- Cuts the beams of slot photosensors as a carriage passes. Distances are from the carriage's back flank and from its two M3 threads, which are at x = ±5.5.
- Sensor forks: gap 4 mm wide, its middle 5.25 out from the flank; open at the top, 12 below the threads, and closed 19 below.
- The end sensors stand where the carriage's middle is when the buffers touch. The signal must come at least 10 mm before that, and last through another 9 mm while they squeeze.
- Grease nipples at x = ±22.5; the load face is 9.5 above the threads.
- Speed up to 2 m/s, no contact.
- Dry, dusty air.
- 400 a year.

A limit that clears again at the very end of travel would be dangerous, so length comes first. At 24 mm the flag trips a sensor 12 mm early and still covers it 12 mm past, beyond the buffers' squeeze. It also fits between the nipples.

The fork's middle is 5.25 mm out, while the flag is screwed flat on the flank, so the blade needs a step. I laser cut it from 1.52 mm DC01 and form both bends in one stroke of a tool, as the step is too short for a brake die. The inner radius is 1.2 mm. Zinc plating follows.

The blade has 1.24 mm of air on each side in the fork. It reaches 5 mm into the 7 mm slot and stays 2 mm off its floor. The step passes 2.7 mm above the sensors. The blade's corners are rounded 1.5 mm for the fitter's hands.

The model, in build123d:

```python
"""Flag. y = 0 lies on the slider, z = 0 is the height of its screws; the blade passes through the sensors' forks."""

from build123d import *

CLEAR = {3: 3.4, 4: 4.5, 5: 5.5}  # clearance drills
WIDTH = 58
SLIDER_W = 60
SENSOR_OUT = 11.5
PRONG = 3.25
FORK_GAP = 4
FORK_Y = WIDTH / 2 + SENSOR_OUT - PRONG - FORK_GAP / 2
SHEET_T, BEND_R = 1.52, 1.2
FLAG_L, FLAG_TOP, FLAG_CORNER = 24, 5, 1.5  # keeps a limit dark until the carriage is hard against its end
FLAG_SCREW_X = 5.5
FLAG_SCREW_Z = 69.5
BLADE_STEP_Z = 61
BLADE_TIP_Z = 52.5
UNDER = (Align.CENTER, Align.CENTER, Align.MAX)
BACK = (-90, 0, 0)


def bore(d, depth):
    """A hole from each active location, down its z."""
    Cylinder(d / 2, depth, align=UNDER, mode=Mode.SUBTRACT)


out, step, tip = FORK_Y - SLIDER_W / 2, BLADE_STEP_Z - FLAG_SCREW_Z, BLADE_TIP_Z - FLAG_SCREW_Z
with BuildPart() as flag:
    with BuildSketch(Plane.YZ):
        with BuildLine():
            FilletPolyline((SHEET_T / 2, FLAG_TOP), (SHEET_T / 2, step), (out, step), (out, tip), radius=BEND_R + SHEET_T / 2)
        trace(line_width=SHEET_T)
    extrude(amount=FLAG_L / 2, both=True)
    across = flag.edges().filter_by(Axis.Y).group_by(Axis.Z)
    fillet(across[0] + across[-1], FLAG_CORNER)
    with Locations(*[Location((e * FLAG_SCREW_X, SHEET_T, 0), BACK) for e in (-1, 1)]):
        bore(CLEAR[3], SHEET_T)

result = flag.part
```
